This piece closes the undriven end of a conveyor roller and carries its bearing.

- Roller tube: steel, 50 mm outside, 47 mm bore. It turns; the 12 mm spindle in it stands still.
- Bearing: 6201, 12 x 32 x 10 mm. A clip on the spindle fixes its outer face 2 mm beyond the tube's end, with 0.3 mm play.
- The lane's wall stands 9 mm beyond the tube's end.
- Load: up to 490 N radial at 75 rpm, always downward, so it travels round the outer ring.
- The cup must not creep in the tube, and the tube's end must be covered.
- Indoors, dripping bins.
- 240 a year.

Bearing seat and tube fit must be concentric, or the roller runs out. The cup is turned from free-cutting steel bar, which cuts fast and takes a fine bore; it is then zinc plated against drips.

A 50 mm flange, 2 mm thick, covers the tube's end and stops the cup at its depth. The bearing lies flush with the flange's outer face, so it meets the clip where the brief wants it.

The spigot is 18 mm long and turned to 47.06 mm, 0.06 over the tube's bore. That alone won't hold: the bore of ordinary tube may run 0.2 over, which leaves the spigot 0.14 loose. The program draws it plain, so a straight knurl of 0.6 mm pitch must be rolled on it before plating. This raises it by about 0.3, to 47.36, which still grips by 0.16 in the widest bore. The spigot's last 2 mm taper to start the press.

The load turns relative to the outer ring, and a loose ring would creep. The seat is therefore 31.98 mm when plated, a light press for the 32 mm ring, with a 0.5 mm lead-in. It is turned 0.016 wider, to leave room for zinc 0.008 thick. Behind it the bore narrows to 28 mm, a shoulder that touches only the outer ring.

CAD program (FreeCAD, mm):

```python
"""Idle cup. The flange's outer face lies on z = 0 and the tube's end on z = 2; the spigot points up, into the tube."""

import FreeCAD as App
import Part
from FreeCAD import Vector

ROLLER_D = 50
ROLLER_WALL = 1.5
CUP_FLANGE = 2
CUP_L = 18
CUP_BORE = 28
CUP_GRIP = 0.06
BEARING = (12, 32, 10)  # 6201
BEARING_SEAT = BEARING[1] - 0.02  # N7, as the outer ring turns under the load
LEAD_IN = 0.5  # chamfer at the mouth of the bearing seat


def lathe_section(*points):
    """Half the section of a turned piece, as (radius, z)."""
    corners = [Vector(r, 0, z) for r, z in points]
    return Part.Face(Part.makePolygon(corners + corners[:1]))


def cup_spigot(start):
    """The outline of the part of a cup that is pressed into the tube, from its flange at z = start."""
    grip, shoulder = ROLLER_D / 2 - ROLLER_WALL + CUP_GRIP / 2, start + CUP_FLANGE
    return [(ROLLER_D / 2, start), (ROLLER_D / 2, shoulder), (grip, shoulder), (grip, shoulder + CUP_L - 2), (grip - 0.7, shoulder + CUP_L), (CUP_BORE / 2, shoulder + CUP_L)]


def bearing_seat(mouth):
    """The outline of a 6201 seat, with its lead-in at z = mouth."""
    seat, floor = BEARING_SEAT / 2, mouth + BEARING[2]
    return [(CUP_BORE / 2, floor), (seat, floor), (seat, mouth + LEAD_IN), (seat + LEAD_IN, mouth)]


cup = lathe_section(*cup_spigot(0), *bearing_seat(0)).revolve(Vector(0, 0, 0), Vector(0, 0, 1), 360)

result = cup
Part.show(result)
```
